This propeller lifts one corner of an 80 g toy quadcopter whose arms fold into its body. It hangs under its motor and pushes upward.
- Shaft: 1.0 mm in diameter, standing 4.7 mm out of the motor's face.
- The motor's holder is 10.5 mm across and ends level with the motor's face. A catch on it stands 0.85 mm below that face, up to 5.2 mm from the shaft's axis, and the blades must pass under it.
- Turns anticlockwise seen from above, at up to 42,400 rpm from a full cell; aim for 0.27 N at 39,000 rpm from 1.1 N mm.
- Swept circle 50 mm at most, because the body is close by.
- Folded, four hubs meet at right angles round a 1.5 mm rod. The rod's axis is 7.6 mm from each motor's face, and nothing may touch.
- Folded, one blade lies in a channel 9 mm wide.
- It will hit furniture and fingers, and must pull off by hand for replacement.
- Needed: 200,000 a year.

A blade that strikes a chair leg at up to 107 m/s should bend and not chip, so the material is polypropylene, injection moulded in one piece.

The diameter is 48 mm, which leaves a millimetre at each tip inside the allowed circle. The blades are 7.9 mm across at their widest, to pass the 9 mm channel, and have a pitch of 22 mm. Near the hub that pitch would stand the blade too steeply, so the slope is capped at 0.42. The section is 0.9 mm thick in the middle and 0.5 mm at the edges. Square corners at the tips and sharp edges on the blades could cut a finger, so the outline runs round each tip in one curve, nowhere tighter than 1.5 mm, and the edges are rounded to 0.2 mm. A blow at full speed can still hurt.

The hub is 3.6 mm across and starts 0.9 mm from the motor. Its nose ends 1.65 mm from the rod's axis, which leaves 0.9 mm to the rod, and is rounded so that neighbouring hubs don't meet at their corners. A square hole with 0.9 mm flats grips the shaft over 3.8 mm. The thrust is an estimate to be tested.

The model, in build123d:

```python
"""Propeller A."""

import functools
import math
from build123d import *

GRIP = 0.1  # press fits in plastic bear on ribs or flats, which crush by this much
SHAFT_D, SHAFT_OUT = 1.0, 4.7
PROP_D = 48
PROP_PITCH, BLADE_SLOPE_MAX, BLADE_EDGE, BLADE_T = 22, 0.42, 0.5, 0.9
BLADE_EDGE_R = 0.2  # spares fingers
HUB_D, HUB_GAP, HUB_ABOVE, HUB_BELOW = 3.6, 0.9, 1.15, 3.9
# Radius, leading and trailing edge, and the drop that takes the root under the catch of the motor's holder
BLADE_ROWS = [(0.8, 1.2, 1.2, 0.55), (3, 1.4, 1.5, 0.55), (6, 2.4, 2.7, 0.4), (10, 3.4, 3.6, 0.05), (15, 3.9, 4, 0), (20, 3.7, 3.9, 0), (24.3, 3.3, 3.3, 0)]
BLADE_TIP = [(22.6, 3.35), (23.6, 2.3)]  # radius and half width where the outline runs round the tip
BLADE_SPARE = 0.4  # the sections are drawn this much wider, and the outline is cut from them


def crush_hole(d):
    """A square hole whose flats grip a round pin of the diameter d."""
    with BuildSketch() as hole:
        RectangleRounded(d - GRIP, d - GRIP, d / 5)
    return hole.sketch


def blade_slope(r):
    return min(PROP_PITCH / (2 * math.pi * r), BLADE_SLOPE_MAX)


def blade_outline():
    """A blade seen from above; one curve without corners joins its edges round the tip."""
    lead, trail = ([(0, BLADE_ROWS[0][k]), *((row[0], row[k]) for row in BLADE_ROWS[1:-1]), *BLADE_TIP] for k in (1, 2))
    with BuildSketch() as outline:
        with BuildLine():
            edge = Spline(*((x, -y) for x, y in trail), (PROP_D / 2, 0), *reversed(lead))
            Line(edge @ 1, edge @ 0)
        make_face()
    return outline.sketch


@functools.cache
def propeller():
    """Turns anticlockwise seen from +z, and pulls that way.
    +z points up to the motor; the origin is on the shaft's axis, 2.05 mm below the motor's face."""
    with BuildPart() as blade:
        for r, lead, trail, drop in BLADE_ROWS:
            slope, low = blade_slope(r), -BLADE_EDGE / 2
            crown, half = (lead - trail) / 2, (lead + trail) / 2
            high = low + BLADE_T - (BLADE_T - BLADE_EDGE) * (1 + BLADE_SPARE / half) ** 2
            lead, trail = lead + BLADE_SPARE, trail + BLADE_SPARE
            with BuildSketch(Plane.YZ.offset(r).shift_origin((r, 0, -drop))):
                with BuildLine():
                    Polyline((lead, slope * lead + high), (lead, slope * lead + low), (-trail, -slope * trail + low), (-trail, -slope * trail + high))
                    ThreePointArc((-trail, -slope * trail + high), (crown, slope * crown + low + BLADE_T), (lead, slope * lead + high))
                make_face()
        loft()
        with BuildSketch(Plane.XY.offset(-5)):
            add(blade_outline())
        extrude(amount=10, dir=(0, 0, 1), mode=Mode.INTERSECT)
        # All edges but those of the root, which lies inside the hub
        fillet(blade.edges().filter_by_position(Axis.X, 1, PROP_D), BLADE_EDGE_R)
    with BuildPart() as prop:
        with BuildSketch(Plane.YZ):
            with BuildLine():
                ball = (HUB_D / 2 - 0.03, HUB_D / 2 - HUB_BELOW)
                side = Polyline((0, -HUB_BELOW), (0, HUB_ABOVE), (HUB_D / 2 - 0.02, HUB_ABOVE), (HUB_D / 2, -BLADE_ROWS[0][3]), ball)
                TangentArc(side @ 0, ball, tangent=(1, 0))
            make_face()
        revolve(axis=Axis.Z)
        with PolarLocations(0, 2):
            add(blade.part)
        with BuildSketch(Plane.XY.offset(HUB_ABOVE)):
            add(crush_hole(SHAFT_D))
        extrude(amount=HUB_GAP - SHAFT_OUT, mode=Mode.SUBTRACT)
    return prop.part


result = propeller()
```
